The battery of a toy quadcopter slides into its tail. This part carries the cell and takes the player's pull, up to 15 N. Sizes in mm; z from the floor, y to the nose.
- Tunnel: floor z 11.6, sides x ±11.65, roof z 18.5. It is open behind y -35, where the pack may stick out.
- Stops at y 14.5, x ±6.5, up to z 14.2.
- A sprung catch in the floor, 3.8 wide and 1.3 high, peaks at y 9.8 to 10.2; front face 45°, rear face 25°.
- Pouch cell: 20 x 46.5 x 4, rear end at y -39.6. It swells with age and must not be pierced.
- Socket: 5.8 wide, 4.4 high, y 12.5 to 18.2, with a rear flange 7.4 x 0.8. It takes the plug's push and pull.
- A lid lies on top, z 17.25 to 18.3, on three 1.2 x 3.5 screws at (0, -42.9) and (±6.2, 11). Round each screw a collar of the lid reaches down to z 16.25; the heads seat at z 17.3.
- 200,000 a year.

The cell needs a stiff box that slides well and holds small screws: ABS, injection moulded, with 1.05 mm walls.

Outside it is 22.9 mm wide, 0.2 mm clear of the tunnel on each side, and its underside rides at z 11.7. The nose narrows and has 0.6 mm lead-ins, so it finds the tunnel. Behind y -39.4 the sides widen to 23.6 mm as a grip for the fingers. The grip's front steps lean back from y -39.4 at the rim to y -39.5 at the underside, so that the tray leaves its mould upward. At y -39.3 there, they would be a 0.1 mm undercut.

The catch drops into a pocket under the nose. The pocket is blind, with a hood over it ahead of the cell, so the catch can never reach the foil. Its sloped front wall meets the catch's 45° face, which draws the pack home and lets go under a pull.

Inside, the cell has 0.5 mm above it for swelling. The socket lies in a notch in the nose. Its flange is trapped between the nose wall and two ribs, which take the plug's forces. Three bosses with 0.95 mm pilots take the lid's screws.

CAD program (CadQuery, mm):

```python
"""Battery tray."""

import math
import cadquery as cq

SEAM = 18.5  # height of the tunnel's roof
WALL = 0.95
PLAY = 0.1
SLIDE_PLAY = 0.2
TIP_ROOM = 0.5
BELLY = 10.65
CATCH_Y, CATCH_W, CATCH_H, CATCH_LAND, CATCH_ANGLE, CATCH_LEAD = 10.2, 3.8, 1.3, 0.4, 45, 25
STOP_T = 1.2
PACK_FOOT, PACK_TOP, PACK_WALL = BELLY + WALL + PLAY, SEAM - SLIDE_PLAY, 1.05
PACK_HALF, GRIP_HALF, GRIP_Y, TAIL_Y, TAIL_TIP, TRANSOM = 11.45, 11.8, -39.4, -45.1, -47.5, 2.6
PACK_SHOULDER, PACK_NOSE, PACK_NOSE_HALF, PACK_LEAD = 8, 14.5, 8, 0.6
PACK_SCREW_L = 3.5
PACK_PILOT = 0.95
PACK_SCREW_SEAT = 17.3
PACK_SCREWS = [(0, -42.9), (-6.2, 11), (6.2, 11)]
CELL_L = 46.5
CELL_REAR = -39.6
SOCKET_W = 5.8
SOCKET_REAR = 12.5


def tan(degrees):
    return math.tan(math.radians(degrees))


def plan(half, z=0, inset=0):
    """A symmetric outline from its right half, given from nose to tail."""
    points = [*((-x, y) for x, y in half if x), *half[::-1]]
    wire = cq.Wire.makePolygon([cq.Vector(x, y, z) for x, y in points], close=True)
    return wire.offset2D(-inset, "intersection")[0] if inset else wire


def catch_section(grow=0):
    """The latch's catch seen from the side, grown on top and behind: a long lead-in, a land, and the face that draws the pack home."""
    floor, high, land = BELLY + WALL, CATCH_H + grow, CATCH_Y - CATCH_LAND - 2 * grow
    return cq.Workplane("YZ").polyline([
        (land - high / tan(CATCH_LEAD), floor),
        (CATCH_Y + CATCH_H / tan(CATCH_ANGLE), floor),
        (CATCH_Y - grow / tan(CATCH_ANGLE), floor + high),
        (land, floor + high),
    ]).close()


def pack_plan(z, inset=0, shorter=0):
    """The pack's outline without its grip, with the tail drawn in by shorter."""
    return plan([(PACK_NOSE_HALF, PACK_NOSE), (PACK_HALF, PACK_SHOULDER), (PACK_HALF, TAIL_Y + shorter), (0, TAIL_TIP + shorter)], z, inset)


def grip_plan(z, inset=0, shorter=0, ahead=0):
    """The grip's outline, with the tail drawn in by shorter and the front moved forward by ahead."""
    return plan([(GRIP_HALF, GRIP_Y + ahead), (GRIP_HALF, TAIL_Y + shorter), (0, TAIL_TIP + shorter)], z, inset)


def make_battery_tray():
    rim, floor, boss = PACK_TOP - PACK_WALL, PACK_FOOT + PACK_WALL, PACK_SCREW_SEAT - PACK_WALL
    up = cq.Vector(0, 0, PACK_WALL)

    bosses = (
        cq.Workplane("XY", origin=(0, 0, floor))
        .pushPoints(PACK_SCREWS)
        .eachpoint(lambda loc: cq.Solid.makeCone(1.55, 1.45, boss - floor).moved(loc), True)
    )
    # ribs behind the socket's flange
    ribs = (
        cq.Workplane("XY", origin=(0, 0, floor))
        .pushPoints([(side * SOCKET_W / 2, SOCKET_REAR - 0.05 - 3.5 / 2) for side in (-1, 1)])
        .rect(STOP_T, 3.5)
        .extrude(2.8)
    )
    # hood over the catch's pocket, ahead of the cell
    hood = (
        cq.Workplane("YZ")
        .polyline([
            (CELL_REAR + CELL_L + SLIDE_PLAY, floor),
            (SOCKET_REAR - SLIDE_PLAY, floor),
            (CATCH_Y + 0.6, floor + CATCH_H + PLAY),
            (CATCH_Y - 0.9, floor + CATCH_H + PLAY),
        ])
        .close()
        .extrude(SOCKET_W / 2 + 0.3, both=True)
    )
    room = (
        cq.Workplane(obj=cq.Solid.makeLoft([pack_plan(floor, PACK_WALL + 0.1, TRANSOM - 0.3), pack_plan(rim, PACK_WALL, 0.15)]))
        .cut(bosses)
        .cut(ribs)
        .cut(hood)
    )

    pilots = (
        cq.Workplane("XY", origin=(0, 0, boss))
        .pushPoints(PACK_SCREWS)
        .circle(PACK_PILOT / 2)
        .extrude(-(boss - PACK_SCREW_SEAT + PACK_SCREW_L + TIP_ROOM))
    )
    return (
        cq.Workplane(obj=cq.Solid.makeLoft([pack_plan(PACK_FOOT, 0.1, TRANSOM), pack_plan(rim, 0, 0.1)]))
        .edges("<Z")
        .filter(lambda e: e.Center().y > PACK_SHOULDER)
        .chamfer(PACK_LEAD)
        .union(cq.Workplane(obj=cq.Solid.makeLoft([grip_plan(PACK_FOOT, 0.1, TRANSOM), grip_plan(rim)])))
        .union(cq.Workplane(obj=cq.Solid.extrudeLinear(grip_plan(rim), [], up)))
        .cut(cq.Workplane(obj=cq.Solid.extrudeLinear(grip_plan(rim, PACK_WALL, ahead=2 * PACK_WALL), [], up)))  # open to the front for the lid
        .cut(room)
        .cut(pilots)
        .cut(socket_gate())
        .cut(catch_pocket())
    )


def catch_pocket():
    """The blind pocket under the tray's nose."""
    return catch_section(0.15).extrude(CATCH_W / 2 + 2 * SLIDE_PLAY, both=True)


def socket_gate():
    """The notch in the tray's nose."""
    half, floor = SOCKET_W / 2 + 0.05, PACK_FOOT + PACK_WALL
    return (
        cq.Workplane("XZ", origin=(0, PACK_NOSE - 1.5, 0))
        .polyline([(-half, floor), (half, floor), (half + 0.1, PACK_TOP), (-half - 0.1, PACK_TOP)])
        .close()
        .extrude(-2.5)
    )


result = make_battery_tray()
```
